Two tapered roller bearings of 200 mm bore carry a roadheader's cutting spindle and need 0.05 to 0.1 mm of end play, which this part sets. It lies between the spindle's end face, 197 mm outside, within a 1.5 mm chamfer, and 158.75 mm inside, and a retainer that presses on the inner bearing's ring; that end face stands about 1.3 mm inside the bearing's outer face, more or less with each assembly, and twelve M10 screws on a 91 mm radius clamp the stack with about 45 kN each. It has the reducer's gear oil in its bore and the bearings' grease outside it, turns with the spindle, and is needed four times a year, once for each machine.

The retainer can only press the bearing as far as this ring lets it, so the ring's thickness is the adjustment. The bearing is first pressed on with too much play left, and the ring is ground to the measured gap less the excess: at a gap of 1.5 mm and 0.28 mm of play, a 1.3 mm ring leaves 0.08 mm. One ground ring gives a solid stack, where several thin foils would settle under the screws.

It is cut from S355 sheet and ground on assembly, nominally to 1.3 mm. A thinner ring lets the retainer push further and takes play out.

The outside is 199 mm, 1 mm under the bearing's bore, so the ring can't catch on the bearing. The inside is 160.75 mm, just clear of the spindle's bore. Twelve 11 mm holes pass the screws, which also keep it in place. The spindle's end bears on 9,050 mm² of the remaining face, so the clamping force of 540 kN presses it with 60 MPa, well within the steel. Oil protects it until it is fitted.

CAD program (build123d, mm):

```python
"""Bearing shim."""

import math
from functools import cache
from build123d import *

CLEAR = {4: 4.5, 10: 11, 12: 13.5, 16: 17.5, 20: 22, 24: 25}
BEARING_BORE = 200
SPINDLE_BORE = 158.75
SHIM = 1.3


def circle_of(count, radius, start=0):
    return [(radius * math.cos(a := math.radians(start + 360 * k / count)), radius * math.sin(a)) for k in range(count)]


BASE = (Align.CENTER, Align.CENTER, Align.MIN)


def rod(d, z0, z1, spots=((0, 0),), mode=Mode.ADD):
    with Locations(*[(x, y, z0) for x, y in spots]):
        Cylinder(d / 2, z1 - z0, align=BASE, mode=mode)


def holes(d, spots=((0, 0),)):
    rod(d, -4000, 4000, spots, Mode.SUBTRACT)


RETAINER_BOLTS = circle_of(12, 91)


@cache
def make_bearing_shim():  # ground to suit the pair, for 0.05 to 0.1 of end play
    with BuildPart() as p:
        rod(BEARING_BORE - 1, 0, SHIM)
        holes(SPINDLE_BORE + 2)
        holes(CLEAR[10], RETAINER_BOLTS)
    return p.part


result = make_bearing_shim()
```
